We need the moving half of a robot's elbow: the piece the forearm hangs on. Datum is the elbow axis with the arm straight, x across, y back, z up.

It turns from 0 to 125 degrees, forearm coming forward, on a 10 mm axle in two ball bearings whose inner rings (12.6 mm across) face it at x ±23. Two push rods, 5 mm thick at x ±13, pull it up with 700 N each at the peak. Their 5 mm pins lie at y −10.7, z −21.5. The drive screw's free lower end, 8 mm across, stands at y −11 and comes down to z 21. Two 3 mm forearm plates lie against it at x ±22.5, below z −30, each with an M4 hole at y 0 and 4 mm dowels at y ±9, all at z −36. They take 15 N m. A rear cover needs M3 threads at x ±10, y 16, z −36. Two per robot, 20 a year.

Axle, crank and forearm have to keep their places to each other, so I make them one block, milled from 6061 in four set-ups: both ends, front and rear. At 20 a year that is cheaper than fitting an assembled crank.

The block is 45 mm wide. Small 12.4 mm bosses stand 0.5 mm proud at its ends, so that only the bearings' inner rings touch it. The axle is bonded in.

Three slots open the front. The outer two, 6 mm wide, take the push rods, so each pin is held on both sides of its rod: 700 N over two 5 mm sections is 18 MPa. The middle slot, 10 mm wide, lets the screw's end pass. Without it the block's front corner, 27 mm from the axis, would hit the screw as the arm bends. The slots just break into the axle's bore.

Below, two dowels on each side, 18 mm apart, pass the 15 N m on at 417 N each. A 6 mm web with two holes hangs under the block.

The model, in CadQuery:

```python
"""Elbow block."""

import math
import cadquery as cq

PITCH = {2: 0.4, 2.5: 0.45, 3: 0.5, 4: 0.7, 5: 0.8, 6: 1, 8: 1.25}
PRESS = 0.02
LEAD_IN = 0.4
DOWEL, DOWEL_IN = 4, 6  # pressed so far into a milled edge; the plate over it slides on
BEARINGS = {"6801": (12, 21, 5, 14.9), "F6800": (10, 19, 5, 12.6)}  # bore, outside, width, inner ring
ARM_X = 20
ARM_T = 4
JAW_X = ARM_X + ARM_T
SCREW_D = 8
CRANK_R = 24
CRANK_LEVEL = 63.5
PUSH_ROD_T = 5
PUSH_ROD_X = 13
ROD_PIN = 5
BLOCK_X, BLOCK_Z, BLOCK_Y, BLOCK_SCREW_Z, BLOCK_DOWEL_Y, BLOCK_BOSS = JAW_X - 1.5, -42, 16, -36, 9, 0.5
BLOCK_WEB_Z, BLOCK_WEB_Y, BLOCK_WEB_HOLES = -61, (-2, 4), (13, -54, 8)  # x, z, diameter
ELBOW_AXLE = BEARINGS["F6800"][0]
FORE_BACK_SCREWS = [(10, BLOCK_SCREW_Z), (-10, BLOCK_SCREW_Z)]


def drill(plane, points, d, depth):
    return plane.pushPoints(points).circle(d / 2).extrude(depth)


def tap(plane, points, m, depth):
    """Blind threads, their core holes three pitches deeper."""
    core = drill(plane, points, round(m - PITCH[m], 2), depth + 3 * PITCH[m])
    return core.union(drill(plane, points, m, depth))


def dowel_hole(y, z, d=DOWEL - PRESS, depth=DOWEL_IN + 1):
    """Dowel holes, with the drill's point; the front two break through into the push rods' slots."""
    return (
        cq.Workplane("XY", origin=(BLOCK_X, y, z))
        .polyline([(0, 0), (0, d / 2), (-depth, d / 2), (-depth - 0.3 * d, 0)])
        .close()
        .revolve(360, (0, 0, 0), (1, 0, 0))
    )


def both(v):
    return -v, v


ROD_SLOT = PUSH_ROD_X - PUSH_ROD_T / 2 - 0.5, PUSH_ROD_X + PUSH_ROD_T / 2 + 0.5


def crank_pin(elbow):
    """(y, z) of the push rods' lower pins at this bend of the elbow."""
    a = math.radians(elbow - CRANK_LEVEL)
    return -CRANK_R * math.cos(a), CRANK_R * math.sin(a)


BLOCK_SLOTS, BLOCK_SLOT_Y = [(-ROD_SLOT[1], -ROD_SLOT[0]), both(SCREW_D / 2 + 1), ROD_SLOT], -4  # for the push rods and the screw's end
BLOCK_BOSS_D, FORE_DOWELS = BEARINGS["F6800"][3] - 0.2, [(y, BLOCK_SCREW_Z) for y in both(BLOCK_DOWEL_Y)]


def make_elbow_block():
    (front, back), (x, z, d) = BLOCK_WEB_Y, BLOCK_WEB_HOLES

    # y, z and the radius of each corner
    outline = [
        (-9, 10, 8), (-19, -20, 7), (-BLOCK_Y, BLOCK_Z, 2), (front, BLOCK_Z, 7.5),
        (front, BLOCK_WEB_Z, 1), (back, BLOCK_WEB_Z, 1), (back, BLOCK_Z, 7.5), (BLOCK_Y, BLOCK_Z, 2),
        (BLOCK_Y, BLOCK_Z + 13, 4), (10, -18, 8), (10, 10, 8),
    ]
    end = cq.Workplane("YZ", origin=(-BLOCK_X, 0, 0))
    body = end.polyline([p[:2] for p in outline]).close().extrude(2 * BLOCK_X)
    for py, pz, r in outline:
        body = body.edges("|X").edges(cq.selectors.NearestToPointSelector((0, py, pz))).fillet(r)

    # the bearings' inner rings stand against its ends
    boss_end = cq.Workplane("YZ", origin=(-BLOCK_X - BLOCK_BOSS, 0, 0))
    boss_length = 2 * (BLOCK_X + BLOCK_BOSS)
    body = body.union(boss_end.circle(BLOCK_BOSS_D / 2).extrude(boss_length))

    for x0, x1 in BLOCK_SLOTS:
        slot = cq.Workplane("XY").box(x1 - x0, BLOCK_SLOT_Y + 30, 20 - BLOCK_WEB_Z, centered=False)
        body = body.cut(slot.translate((x0, -30, BLOCK_WEB_Z)))

    # the axle's bore, with a lead-in at the mouth
    body = body.cut(boss_end.circle(ELBOW_AXLE / 2).extrude(boss_length))
    body = body.faces(">X").edges(cq.selectors.RadiusNthSelector(0)).chamfer(LEAD_IN)

    body = body.cut(drill(end, [crank_pin(0)], ROD_PIN - PRESS, 2 * BLOCK_X))

    side = cq.Workplane("ZY", origin=(BLOCK_X, 0, 0))
    side_holes = [tap(side, [(BLOCK_SCREW_Z, 0)], 4, 8.5)] + [dowel_hole(*p) for p in FORE_DOWELS]
    for hole in side_holes:
        body = body.cut(hole).cut(hole.mirror("YZ"))

    body = body.cut(tap(cq.Workplane("XZ", origin=(0, BLOCK_Y, 0)), FORE_BACK_SCREWS, 3, 6.5))
    web = cq.Workplane("XZ", origin=(0, back, 0))
    return body.cut(drill(web, [(u, z) for u in both(x)], d, back - front))


result = make_elbow_block()
```
